A small indoor camera turntable needs a fixed floor that carries its pan servo and joins four legs below to a 120 mm turntable bearing above. Measured from the pan axis, with x toward the servo's long end, the servo's body is 40 x 20 mm and centred at x = 10. Its ears rest on top, with four 4.5 mm holes on 49.5 x 10 mm about the same centre. A lead grommet 4.2 mm wide stands out 2 mm from the body's short end and must pass through too. Four M3 screws on a 55 mm radius, at 45° to x, clamp this part between the legs and 5 mm round spacers. The servo must shift 0.5 mm each way so that its shaft can be centred. It reacts 1.5 N m at stall. The base must stay within a 135 mm circle, and 2,000 are needed a year.

The legs and bearing spacers meet on the same four screws, so pushes on the camera pass straight through the sheet there. What remains is the servo's torque: 1,500 / (4 x 25.2) = 15 N at each ear screw. A flat disc does that. I laser-cut it from 2 mm 5052-H32 and anodise it black; there is no bend and no tool to pay for. It is drawn at 1.9 mm, but aluminium is stocked at 2 mm, and that fits equally well: the servo's ears and the bearing's spacers rise by the same 0.1 mm.

The disc is 120 mm across, to match the bearing. The window is 41 x 21 mm, which gives the servo its 0.5 mm on every side. The ear holes are 4.5 mm; with the equal holes in the ears, M4 screws allow the same shift. A 6 x 4.6 mm notch on the window's short side reaches 3 mm past the servo's nominal end, so the grommet passes as the servo is lowered. The leg holes are 3.4 mm, plain clearance for M3.

The part in build123d (millimetres):

```python
"""Lower plate."""

from math import cos, radians, sin
from build123d import *

SHEET = 1.9  # as drawn; cut from 2 mm stock sheet
M3_CLEAR = 3.4
M4_CLEAR = 4.5
BASE_D = 120
LEG_R, LEG_ANGLE = 55, 45  # circle of the four screws that clamp the legs and the bearing
LEAD_NOTCH = (6, 4.6)
SERVO_L, SERVO_W, SERVO_MID = 40, 20, 10
EAR_PITCH = 49.5
EAR_ROW = 10
SERVO_PLAY = 0.5  # a side, in window and screw holes, so that the servo can be set on the pan axis
EAR_HOLES = [(SERVO_MID + side * EAR_PITCH / 2, row * EAR_ROW / 2) for side in (-1, 1) for row in (-1, 1)]


def polar(r, angle):
    return r * cos(radians(angle)), r * sin(radians(angle))


def circle_of(r, count=4, start=0):
    return [polar(r, start + 360 * k / count) for k in range(count)]


with BuildPart() as plate:
    with BuildSketch():
        Circle(BASE_D / 2)
        with Locations(*circle_of(LEG_R, start=LEG_ANGLE)):
            Circle(M3_CLEAR / 2, mode=Mode.SUBTRACT)
        with Locations((SERVO_MID, 0)):  # window for the pan servo, with a notch that lets its lead through
            RectangleRounded(SERVO_L + 2 * SERVO_PLAY, SERVO_W + 2 * SERVO_PLAY, 1, mode=Mode.SUBTRACT)
        with Locations((SERVO_MID - SERVO_L / 2, 0)):
            RectangleRounded(*LEAD_NOTCH, 1, mode=Mode.SUBTRACT)
        with Locations(*EAR_HOLES):
            Circle(M4_CLEAR / 2, mode=Mode.SUBTRACT)
    extrude(amount=SHEET)

result = plate.part
```
